- Fastens a 48-tooth gear to the driven shaft of a rolling robot.
- Datum: the gear's back face, on the shaft's axis.
- Gear: centre hole 12 mm, web 4 mm thick, eight 3.4 mm holes on a 19 mm circle. M3 x 8 cap screws come from its front.
- Shaft: 4.99 mm with a flat, 4 mm over.
- The gear meshes at module 0.8, so it must run true.
- Torque: 0.3 N m rated, 1.18 at stall, both ways.
- Room behind the gear: 10 mm long, 34 mm across.
- It must come off the shaft with a hex key.
- Twelve a year.

Running true comes first, so the bore and the seat for the gear are made in one chucking: aluminium bar, turned, with the bore reamed to 5.03 mm. A spigot of 11.96 mm, as long as the web is thick, centres the gear.

Four M3 threads on the 19 mm circle are enough: at stall each screw sees 1,180 / (4 x 9.5) = 31 N. They need 1.5 mm of wall outside, which makes the hub 25 mm across. It is 8 mm long; the screws reach 4 mm into it.

An M4 set screw from the side presses on the shaft's flat. At stall the edge of its tip takes roughly 950 N, at a lever of 1.25 mm. The 25 mm diameter gives a 6 mm screw 5 mm of thread, more than its own diameter. The M3 holes stand at 45 degrees to it, so the drillings don't meet.

The part in FreeCAD (millimetres):

```python
"""Shaft hub."""

import math

import FreeCAD as App
import Part
from FreeCAD import Vector

CHAMFER = 0.5
M3 = 3
M4 = 4
SHAFT_D = 5
GEAR_WEB = 4
GEAR_PILOT = 12
GEAR_PCD = 19
HUB_D, HUB_T, HUB_PLAY, BORE_PLAY = 25, 8, 0.04, 0.03
bore = SHAFT_D

body = Part.makeCylinder(HUB_D / 2, HUB_T, Vector(0, 0, -HUB_T))
pilot = Part.makeCylinder((GEAR_PILOT - HUB_PLAY) / 2, GEAR_WEB)
body = body.fuse(pilot).removeSplitter()
body = body.cut(
    Part.makeCylinder((bore + BORE_PLAY) / 2, HUB_T + GEAR_WEB, Vector(0, 0, -HUB_T))
)

rims = [
    e
    for e in body.Edges
    if isinstance(e.Curve, Part.Circle)
    and (abs(e.CenterOfMass.z + HUB_T) < 1e-4 or abs(e.CenterOfMass.z - GEAR_WEB) < 1e-4)
]
body = body.makeChamfer(CHAMFER, rims)

holes = []
for i in range(4):
    angle = math.radians(45 + i * 90)
    x = GEAR_PCD / 2 * math.cos(angle)
    y = GEAR_PCD / 2 * math.sin(angle)
    holes.append(Part.makeCylinder(M3 / 2, HUB_T + GEAR_WEB, Vector(x, y, -HUB_T)))
holes.append(
    Part.makeCylinder(M4 / 2, HUB_D, Vector(0, 0, -HUB_T / 2), Vector(1, 0, 0))
)

result = body.cut(holes)
Part.show(result)
```
